- Closes one end of a gripper jaw, keeps two ball rows inside it, and is the face on which two jaws meet when shut empty.
- Datum: ball-centre height on the jaw's centreline; Y across, Z up.
- Jaw end: 32 mm wide, Z -2.7 to 7.6 at the middle, with M1.6 threads at (Y, Z) = (±12, 1) and (0, 5.6). Screw heads are 2.4 mm wide, with a 0.15 mm rim above a 90° cone.
- A rail 15 mm wide, top at Z 3, slides through.
- Balls of 3 mm at Y ±8 run half in the rail, half in the jaw, in raceways about 3 mm across. Each row sits in a plastic holder that ends 0.5 mm beyond the last ball, with a rib 2 mm high and 1.5 mm thick lying in the raceways.
- A moving bar passes below Z -3.1.
- Load: 197 N, face against face; 11 N from a ball row.
- Needed: 6,000 a year, in a clean, dry hall.

This is a flat piece with a detailed outline, needed 6,000 times a year, so it is blanked from 304 strip. The closing force presses it flat against the jaw's end and needs no hardening.

It is a bridge 31.2 x 9.8 x 1.2 mm, slightly smaller than the jaw's end, so no edge stands out. Its 16 mm window clears the rail by 0.5 mm a side. A round nib of 2.2 mm on each inner edge reaches into the raceways: large enough to stop the holder's 2 mm rib, which it meets before any ball, small enough not to rub.

The meeting faces must be steel plate, not screw heads. The three holes are therefore countersunk to 3 mm, which sinks the 2.4 mm heads by 0.15 mm. Corners are rounded by 0.6 mm and the nibs' roots by 0.4 mm.

CAD program (CadQuery, mm):

```python
"""Stopper plate, drawn lying flat: the brief's Y runs along X and its Z along Y. The face on the jaw's end is at z = 0, the meeting face on top."""

import cadquery as cq

HEIGHT = 41
LIP_R = 0.4
RACE_Z, RACE_Y = 33, 8
JAW_TOP = HEIGHT - RACE_Z
STRADDLE_TOP = 3.5
RECESS_DEPTH = 0.4
PLATE_T, PLATE_W, PLATE_H, PLATE_R = 1.2, 31.2, 9.8, 0.6
PLATE_TOP = JAW_TOP - RECESS_DEPTH
WINDOW_W, NIB_D = 16, 2.2
PLATE_SCREWS = [(-12, 1), (0, 5.6), (12, 1)]
PLATE_HOLE = 1.7
MICRO_HEAD = 2.4
MICRO_RIM = 0.15
MICRO_SUNK = 0.15  # so that the plates meet, not the heads
PLATE_SINK = MICRO_HEAD + 2 * (MICRO_RIM + MICRO_SUNK)


def plate_blank():
    """The stopper's blank: a bridge over the rail, with a nib in each raceway that keeps the balls in."""
    x_out, x_in = PLATE_W / 2, WINDOW_W / 2
    bottom = PLATE_TOP - PLATE_H
    nib_r = NIB_D / 2
    nib_tip = RACE_Y - nib_r
    return (
        cq.Workplane("XY")
        .moveTo(-x_out, PLATE_TOP)
        .lineTo(x_out, PLATE_TOP)
        .lineTo(x_out, bottom)
        .lineTo(x_in, bottom)
        .lineTo(x_in, -nib_r)
        .threePointArc((nib_tip, 0), (x_in, nib_r))
        .lineTo(x_in, STRADDLE_TOP)
        .lineTo(-x_in, STRADDLE_TOP)
        .lineTo(-x_in, nib_r)
        .threePointArc((-nib_tip, 0), (-x_in, -nib_r))
        .lineTo(-x_in, bottom)
        .lineTo(-x_out, bottom)
        .close()
        .extrude(PLATE_T)
        .edges("|Z")
        .filter(lambda e: abs(e.Center().y) > nib_r + 0.1)
        .fillet(PLATE_R)
        .edges("|Z")
        .filter(lambda e: abs(e.Center().y) < nib_r + 0.1)
        .fillet(LIP_R)
    )


result = (
    plate_blank()
    .faces(">Z")
    .workplane(origin=(0, 0, PLATE_T))
    .pushPoints(PLATE_SCREWS)
    .cskHole(PLATE_HOLE, PLATE_SINK, 90)
)
```
